Each of a press's two hollow columns stands on a block that centres it on the base plate. One column also has a lead screw inside, whose lower end must be guided there; both columns use the same block. That makes 24 a year.

From the column's axis:
- Base plate: 20 mm hole on the axis, 10 mm deep.
- Column: 45 × 60 mm outside, corners 4 mm. A groove 18 mm wide and 0.6 mm deep runs down the middle of each side. The column's end stands 22 mm above the plate. A circle of 38 mm fits inside it.
- M6 screws rise from below the plate into the column's end at (±15.5, ±23).
- Lead screw: a flanged plastic bush, 12 mm outside, 9 mm long, enters from above. The screw turns by hand.

At worst one column is pulled up with 754 N. During assembly the column must still turn a little on the plate, to line up with its partner.

The block is a spacer with a pilot at each end, milled from aluminium bar to the column's own outline, 45 × 60 × 22 mm with 4 mm corners, so the only ledges that can hold glass are four of 0.6 mm, at the foot of the column's grooves. They are open to the outside, and must be brushed out with the rest.

Above, a spigot 37.6 mm across and 4 mm high enters the column with 0.2 mm of room all round. Below, a 19.94 mm pilot enters the plate's 20 mm hole. It is round and has 0.06 mm of play, so the column can turn into line before the screws are tightened. The four 6.6 mm holes leave room for that.

A 12 mm bore runs right through for the bush. It is cut in the same set-up as the upper spigot, which keeps screw and column on one axis to about 0.2 mm.

The 754 N pull passes through the four M6 screws, 189 N each. The block itself is only squeezed between plate and column.

The part in CadQuery (millimetres):

```python
"""Foot block."""

import cadquery as cq

CLEAR = {3: 3.4, 4: 4.5, 5: 5.5, 6: 6.6, 8: 9}
LEAD_IN = 0.5
COLUMN_W = 45
COLUMN_D = 60
COLUMN_R = 4
COLUMN_PORT = (15.5, 23)
BLOCK_H = 22
SPIGOT_D, SPIGOT_H, PILOT_D, PILOT_PLAY, TAIL_SEAT = 37.6, 4, 20, 0.06, 12


def end_block():
    return (
        cq.Workplane("XY")
        .box(COLUMN_W, COLUMN_D, BLOCK_H, centered=(True, True, False))
        .edges("|Z")
        .fillet(COLUMN_R)
    )


def spigot(d, h):
    """A pilot that stands up from z = 0."""
    return cq.Workplane("XY").circle(d / 2).extrude(h).faces(">Z").edges().chamfer(LEAD_IN)


foot = (
    end_block()
    .union(spigot(SPIGOT_D, SPIGOT_H).translate((0, 0, BLOCK_H)))
    .union(spigot(PILOT_D - PILOT_PLAY, SPIGOT_H).rotate((0, 0, 0), (1, 0, 0), 180))
)
foot = (
    foot.faces(">Z")
    .workplane(origin=(0, 0, 0))
    .hole(TAIL_SEAT)  # H7 for the lead screw's bush
    .faces(">Z")
    .edges(cq.selectors.RadiusNthSelector(0))
    .chamfer(LEAD_IN)
)
foot = (
    foot.faces(">Z")
    .workplane(origin=(0, 0, 0))
    .rarray(2 * COLUMN_PORT[0], 2 * COLUMN_PORT[1], 2, 2)
    .hole(CLEAR[6])
)

result = foot
```
